The thigh frame of a leg exerciser swings about a pin beside the patient's hip. This part connects the frame's rod to that pin.

Interfaces, from the pin's axis:
- pin 10 mm, running in two flanged bushes, 12 outside; each sleeve is 6 long and each flange 1 thick and 18 across
- room along the pin 16.2, bushes' flanges included
- a 14 mm stainless rod, square to the pin; its shoulder comes 15 from the axis, and it ends in a spigot 8 across and 6 long; permanent joint
- the top of the hip support is 17 below the axis, and the part swings over it

Load: 1,400 N along the rod, through up to about 100 degrees of slow swing. The rod's holes are cut afterwards, square to this part's bore. Surfaces are wiped with disinfectant. Make 600 a year.

This is a ring with a seat for a rod, so I turn it from S355, which welds to the rod. It is 32 across, which leaves 1 mm over the hip support. It is 13.6 wide: with two 1 mm flanges that fills 15.6 of the 16.2, and the rest is running play.

The ring has 10 mm of metal each side of its 12 mm bore, so 1,400 N gives only about 5 MPa across it. The bushes see 1,400 / (10 x 14) = 10 MPa.

A flat is milled 15 from the axis for the rod's shoulder. In it an 8.1 mm hole, 6.5 deep, takes the spigot and centres the rod for welding. It leaves 2.5 to the bore. Welding would pull the bore out of round, so it is reamed afterwards. The outside is powder-coated, with the bore masked. The outside corners are chamfered 1.5. The bore's two edges are chamfered 1 mm at 45 degrees, for a flanged bush has a small radius under its flange. On a sharp edge that radius would hold the flange off the ring, and 0.3 on each side would use up the 0.6 of running play. The chamfers leave each flange a seat 2 wide, from 14 to 18 across. Between them the bore backs 5 of each sleeve's 6, and on those 10 mm alone the bushes would see 1,400 / (10 x 10) = 14 MPa.

The part in CadQuery (millimetres):

```python
"""Hip eye."""

import cadquery as cq

LEAD_IN = 0.5
BOND_GAP = 0.1
SPIGOT_D, SPIGOT_L = 8, 6  # it locates the rod in the eye for welding
EYE_D, EYE_W, EYE_SEAT = 32, 13.6, 15
HIP_BUSH = 12
BORE_CHAMFER = 1  # clears the radius under each bush's flange

EYE_PROFILE = [(EYE_D / 2 - 1.5, 0), (EYE_D / 2, 1.5), (EYE_D / 2, EYE_W - 1.5), (EYE_D / 2 - 1.5, EYE_W)]

seat = cq.Workplane("YZ", origin=(-EYE_SEAT, 0, EYE_W / 2))

eye = (
    cq.Workplane("XZ")
    .polyline([(HIP_BUSH / 2, BORE_CHAMFER), (HIP_BUSH / 2 + BORE_CHAMFER, 0), *EYE_PROFILE,
               (HIP_BUSH / 2 + BORE_CHAMFER, EYE_W), (HIP_BUSH / 2, EYE_W - BORE_CHAMFER)])
    .close()
    .revolve(360, (0, 0), (0, 1))
    .cut(seat.rect(EYE_D, 2 * EYE_W).extrude(-EYE_D))
    .cut(seat.circle((SPIGOT_D + BOND_GAP) / 2).extrude(SPIGOT_L + LEAD_IN))
)

result = eye
```
